Design the fixed point against which a mulching head's belts are tightened. The hydraulic motor sits on a sliding plate, and one M6 bolt draws that plate outward along the belts.

- The head's side plate is 12.7 mm thick. Its end is flat for 46 mm, centred on the bolt.
- The sliding plate lies against the side plate's inner face. The bolt screws into its edge, 6.35 mm inboard of that face.
- That edge is 19 mm short of the side plate's end, and moves up to 10 mm closer as the belts are tightened.
- The bolt's flange head is 14.2 mm across.
- The belts pull back with up to 4 kN.
- It is outdoors, among chips and dust. One per head, 60 a year.

The bolt has to pull from beyond the side plate's end, so the simplest stop is a small flat tab welded across that end. It is cut from 9.5 mm S355 and the bolt's hole is drilled.

The tab is 32 mm wide, which leaves 7 mm of the flat on each side for weld. It covers the side plate's full 12.7 mm and hangs 22 mm inboard. The 6.6 mm hole lies 6.35 mm from the side plate's inner face, in line with the sliding plate's thread, and the bolt's head has its whole flange on the tab.

At 4 kN the moment where the tab leaves the side plate is 4 x 6.35 = 25 Nm. On a section of 32 x 9.5 mm that gives about 52 MPa. The sliding plate keeps 9 mm of space when the belts are fully taken up.

CAD program (FreeCAD, mm):

```python
"""Tension stop."""

import FreeCAD as App
import Part
from FreeCAD import Vector

T10 = 9.53
T13 = 12.7
CLEAR = {3: 3.4, 4: 4.5, 5: 5.5, 6: 6.6, 8: 9, 10: 11, 12: 13.5, 16: 17.5, 20: 22}


def make_tension_stop():
    stop = Part.makeBox(32, T13 + 22, T10, Vector(-16, -22, 0))
    upright = [e for e in stop.Edges if e.BoundBox.ZLength > T10 / 2]
    stop = stop.makeFillet(3, upright)
    hole = Part.makeCylinder(CLEAR[6] / 2, T10 + 2, Vector(0, -T13 / 2, -1))
    return stop.cut(hole)


result = make_tension_stop()
Part.show(result)
```
